In a small air pump unit, a motor and two solenoid valves lie side by side on foam, and must stay put when the unit is carried or dropped. One part should hold all three.

Coordinates: y across the motor, z up from the motor's axis, x along it.

- Motor: axis at y = 17, in a soft foam sleeve 30.4 mm across, which should be squeezed by about 1 mm all round. Motor and pump weigh 62 g. Two ribs below, hollowed to 14.2 mm radius and ending at z = -3, cradle the sleeve's lower half.
- Solenoids: 12 mm wide, centred at y = -11 and -29, tops at z = 0 when their foam pads are squeezed correctly. 15 g each.
- Posts for 2.2 mm screws stand at x = 0, y = 36.5, -2 and -20, with their tops at z = 0.
- Air tubes rise beside the solenoids from x = -6.5 outward.
- The motor hums; hard contact with it would be heard.
- 30,000 a year, fitted from above.

Post tops and solenoid tops share the level z = 0, so a flat strip on the posts presses both solenoids to the right depth by itself. Over the motor the strip rises into a half-round saddle of 14.2 mm inner radius. That is 1 mm less than the sleeve's, so only foam touches the motor.

The section is the same all along x: 2 mm thick and 10 mm wide. The mould's halves draw along the saddle with 0.6 degrees of draft, and one slide cores the three screw holes. At 10 mm wide the clamp ends 1.5 mm short of the tubes.

Two screws stand close to the saddle's feet and take the motor's load. The third sits in the 6 mm gap between the solenoids and holds both down; beyond it the strip runs on 15 mm to the far edge of the second one. The holes are 2.55 mm for the 2.2 mm screws.

At rest the tail carries its foam pad's push rather than the solenoid's 15 g, and ABS is stiff enough for that: even 5 N, 9 mm past the third screw, bends it by only about 0.2 mm. A fall is not yet covered. Beside the third hole 7.45 mm of width are left, which yield (at 40 MPa) under 22 N on the tail, 150 times the solenoid's weight, and a hard floor can bring more. So the first mouldings must be dropped in the unit, face down. If the tail stays bent, the strip must be 3 mm thick from y = -5 to its far end, which bears 2.25 times as much, with a 9.5 mm long screw in the third post. That is 50 N, about 340 times the solenoid's weight, which a hard floor can still pass, so the thicker strip must be dropped in the same way.

The model, in CadQuery:

```python
"""Clamp. A saddle over the pump's sleeve, with a tail that lies on both solenoids."""

import math
import cadquery as cq

RIB_DRAFT = 0.6
PUMP_Y = 17
MOTOR_D = 24.4
SLEEVE_T = 3
SLEEVE_SQUEEZE = 1
VALVE_YS = (-11, -29)
VALVE_W = 12
CLAMP_W = 10
CLAMP_T = 2
CLAMP_SCREWS = (36.5, -2, -20)
SMALL_HOLE = 2.5


def lean(height, angle=RIB_DRAFT):
    return height * math.tan(math.radians(angle))


def core_pin(d, length, over=1):
    """A drafted pin along z that cores a screw hole, d wide at z = 0 and longer by over at both ends."""
    return cq.Solid.makeCone(
        d / 2 + lean(over), d / 2 - lean(length + over), length + 2 * over, pnt=cq.Vector(0, 0, -over)
    )


CLAMP_HOLE = (SMALL_HOLE + 0.05, CLAMP_T)

inner, start, end = MOTOR_D / 2 + SLEEVE_T - SLEEVE_SQUEEZE, VALVE_YS[1] - VALVE_W / 2, CLAMP_SCREWS[0] + 2.8


def section(x):
    """The clamp's outline at x, drawn in by the draft on all sides."""
    inset = lean(abs(x))
    low, high = inset, CLAMP_T - inset
    r_in, r_out = inner + inset, inner + CLAMP_T - inset
    y_in, y_out = math.sqrt(r_in**2 - low**2), math.sqrt(r_out**2 - high**2)
    return (
        cq.Workplane("YZ", origin=(x, 0, 0))
        .moveTo(start + inset, low)
        .lineTo(PUMP_Y - y_in, low)
        .threePointArc((PUMP_Y, r_in), (PUMP_Y + y_in, low))
        .lineTo(end - inset, low)
        .lineTo(end - inset, high)
        .lineTo(PUMP_Y + y_out, high)
        .threePointArc((PUMP_Y, r_out), (PUMP_Y - y_out, high))
        .lineTo(start + inset, high)
        .close()
        .val()
    )


pins = (
    cq.Workplane("XY")
    .pushPoints([(0, y) for y in CLAMP_SCREWS])
    .eachpoint(lambda loc: core_pin(*CLAMP_HOLE).moved(loc))
)
clamp = cq.Workplane(
    obj=cq.Solid.makeLoft([section(x) for x in (-CLAMP_W / 2, 0, CLAMP_W / 2)], True)
).cut(pins)

result = clamp
```
